Four motions in our bead processor find their home when a blade interrupts a forked optical sensor: comb lift, magnet lift, turntable and heater lift. I want one piece that serves all four.

Every seat is flat, at least 12 mm wide, and has one M4 screw. The fork's gap is 5 mm wide and centred 13 mm to the side of that screw. Measured outward from the seat, the fork's mouth and the floor of its gap are at:

- comb lift: 6.0 and 14.0 mm
- magnet lift: 4.4 and 12.4 mm
- turntable: 7.3 and 15.3 mm

On the heater the fork lies below the seat, past an edge 5 mm from the screw, with its mouth 3.0 and its floor 11.0 mm down. The blade must enter each fork by at least 4 mm and never touch it. It carries no load, but ethanol and splashes may reach it. Four go into each machine, so 1,600 a year.

One blade has to suit four different depths, so its height is the size that matters. The flag is an L of 0.91 mm stainless 304, laser cut and bent once; it needs no coating against splashes.

The blade stands 11.5 mm high, measured from the seat side of the foot. On the turntable, the farthest fork, it enters 4.2 mm. On the heater the flag is turned over, so the blade hangs past the edge and ends 11.5 - 0.9 = 10.6 mm below the seat, only 0.4 mm above the gap's floor. A blade 0.5 mm longer would strike there, and one 0.5 mm shorter would miss the 4 mm on the turntable.

The middle of the blade is 13 mm from the screw hole, which leaves 2 mm on each side in the fork. The foot is 10 mm wide, to fit the narrowest seat, and has a 4.5 mm hole.

CAD program (OpenSCAD, mm):

```openscad
// Flag. Its blade cuts a home sensor's beam.

$fn = 96;

LIGHT = 0.91;
FLAG_REACH = 13;
FLAG_H = 11.5;
CLEAR_4 = 4.5;  // clearance hole
WIDTH = 10;
eps = 0.01;

function arc(c, r, from, to, n = $fn / 4) =
    [for (i = [0:n]) let (a = from + (to - from) * i / n) c + r * [cos(a), sin(a)]];

// The section of a sheet t thick, bent up from x0 to end at [x1, h]; the inside radius is in thicknesses.
module bent(x0, x1, h, t, radius = 1) {
    outer = (radius + 1) * t;
    c = [x1 - outer, outer];
    polygon(concat(
        [[x0, 0]],
        arc(c, outer, -90, 0),
        [[x1, h], [x1 - t, h]],
        arc(c, radius * t, 0, -90),
        [[x0, t]]
    ));
}

difference() {
    rotate([90, 0, 0])
        linear_extrude(WIDTH, center = true)
            bent(-5, FLAG_REACH + LIGHT / 2, FLAG_H, LIGHT);
    translate([0, 0, -eps])
        cylinder(h = LIGHT + 2 * eps, d = CLEAR_4);
}
```
